A belt pulley with a one-way roller clutch in it runs on a vertical 16 mm hardened shaft, under a ball bearing. Something has to keep the pulley from climbing against that bearing, and that is your part.

Take the top face of the clutch as zero. The bearing's inner ring (17 mm bore, about 21 mm outside) begins 5.5 mm above it. The clutch is 22 mm outside, and the pulley's 22 mm bore reaches 1.5 mm above the clutch. The pulley must keep a little end float.

Normally all of it turns together at 4,200 rpm. When a motor fails the pulley stops and the shaft runs on at that speed, for minutes. Only the pulley's weight and small belt forces act along the shaft. There is no oil supply here. 80 a year.

The hard case is a dead motor: the steel clutch stands still while the shaft turns at 4,200 rpm, so the ring's faces rub at about 4 m/s. Phosphor bronze runs against steel without seizing when lubrication is poor, and the end load is slight. A steel ring could gall. Plastic could soften from the heat.

It is a plain turned ring, 5.2 mm long in the 5.5 mm space, which leaves 0.3 mm of float. The bore is 16.1 mm, so it slips over the ground shaft by hand.

The outside is 20 mm. That keeps it on the bearing's inner ring and off the standing parts further out, and gives 1 mm of air inside the pulley's bore, which it enters by 1.2 mm. The edges are broken 0.3 mm so that no burr lifts it off the bearing.

The model, in CadQuery:

```python
"""Clutch spacer. z runs up from its lower face, which lies 0.3 above the clutch's top face when the ring is up against the bearing."""

import cadquery as cq

BEARINGS = {"6005": (25, 47, 12), "6001": (12, 28, 8), "6901": (12, 24, 6), "6800": (10, 19, 5), "6802": (15, 24, 5),
            "6808": (40, 52, 7), "6903": (17, 30, 7), "688": (8, 16, 5), "MR148": (8, 14, 4), "MR95": (5, 9, 3)}  # bore, outside, width
OIL_SEAL = (20, 30, 5)
END_FLOAT = 0.3
LOWER_Z = 476
DECK_T = 10
MOTOR_BELT_Z = 455.5
RACE_D = 16
CLUTCH_L = 26

CLUTCH_Z = MOTOR_BELT_Z - CLUTCH_L / 2
SEAL_Z = LOWER_Z + DECK_T - OIL_SEAL[2]
RACE_TOP = SEAL_Z - BEARINGS["6903"][2]

result = (
    cq.Workplane("XY")
    .circle(20 / 2)
    .circle((RACE_D + 0.1) / 2)
    .extrude(RACE_TOP - (CLUTCH_Z + CLUTCH_L + END_FLOAT))
    .edges("%CIRCLE")
    .chamfer(0.3)
)
```
